Four spring contacts must come down on a coil's terminals, and the operator wants to watch them land. This part holds them. Positions count from the axis of the plunger that carries it, x right and y to the rear: (-33, -36.5), (-23, -39.5), (9.5, -22) and (14.5, -32) mm. Each contact sits in a glued receptacle, 4.9 mm outside, with a 7 mm flange on top, and pushes up with 3.3 N at most. A steel collar above has a 28 mm flange, an 11.95 mm spigot 12 mm long and a 2.5 mm dowel at (0, -9.5) that reaches 8 mm down. The spigot must stand out 2 mm below. Two pairs of leads, 2.8 mm thick, need tying down at the left and right edges. Yearly need: five.

To see the tips from above, the head has to be clear, so I mill it from acrylic and polish it. It also insulates the contacts from each other.

The spigot sets the thickness: 12 - 2 = 10 mm. The outline is 68 x 60 mm, from x = -44 to 24 and y = -46 to 14. That leaves 4 mm of wall at the tightest receptacle and just covers the collar's flange at the rear.

Receptacle holes are reamed to 5 mm, which leaves 0.1 mm for glue. The 12 mm bore fits the spigot, and a 0.5 mm countersink clears the root of its shoulder.

The dowel runs in a slot 2.53 mm wide and 0.4 mm longer radially, so bore and dowel do not fight. Its 0.03 mm of play becomes about 0.08 mm each way at the farthest contact.

A 3.4 mm hole near each side edge takes a cable tie.

CAD program (CadQuery, mm):

```python
"""Probe head."""

import cadquery as cq

LEAD_IN, EDGE_BREAK = 0.5, 0.3
DOWEL_D = 2.5
DOWEL_AT = 9.5
DOWEL_PLAY = 0.03
DOWEL_SLOT = 0.4
HEAD_LEFT, HEAD_W, HEAD_REAR, HEAD_DEPTH, HEAD_T, HEAD_CORNER = -44, 68, 14, 60, 10, 6
HEAD_BORE = 12
TIE_HOLE, LEFT_TIE_HOLE, RIGHT_TIE_HOLE = 3.4, (-38, -2), (16, 6)  # each pair of leads is tied to the head
PROBES = [(-33, -36.5), (-23, -39.5), (9.5, -22), (14.5, -32)]  # from the plunger's axis
SLEEVE_D = 5

head = (
    cq.Workplane("XY")
    .moveTo(HEAD_LEFT + HEAD_W / 2, HEAD_REAR - HEAD_DEPTH / 2)
    .rect(HEAD_W, HEAD_DEPTH)
    .extrude(-HEAD_T)
    .edges("|Z")
    .chamfer(HEAD_CORNER)
    .pushPoints([(0, 0)])
    .cskHole(HEAD_BORE, HEAD_BORE + 2 * LEAD_IN, 90)
    .pushPoints([LEFT_TIE_HOLE, RIGHT_TIE_HOLE])
    .hole(TIE_HOLE)
    .pushPoints([(0, -DOWEL_AT)])
    .slot2D(DOWEL_SLOT + DOWEL_D + DOWEL_PLAY, DOWEL_D + DOWEL_PLAY, 90)
    .cutBlind(-HEAD_T)
    .pushPoints(PROBES)
    .cskHole(SLEEVE_D, SLEEVE_D + 2 * EDGE_BREAK, 90)
)

result = head
```
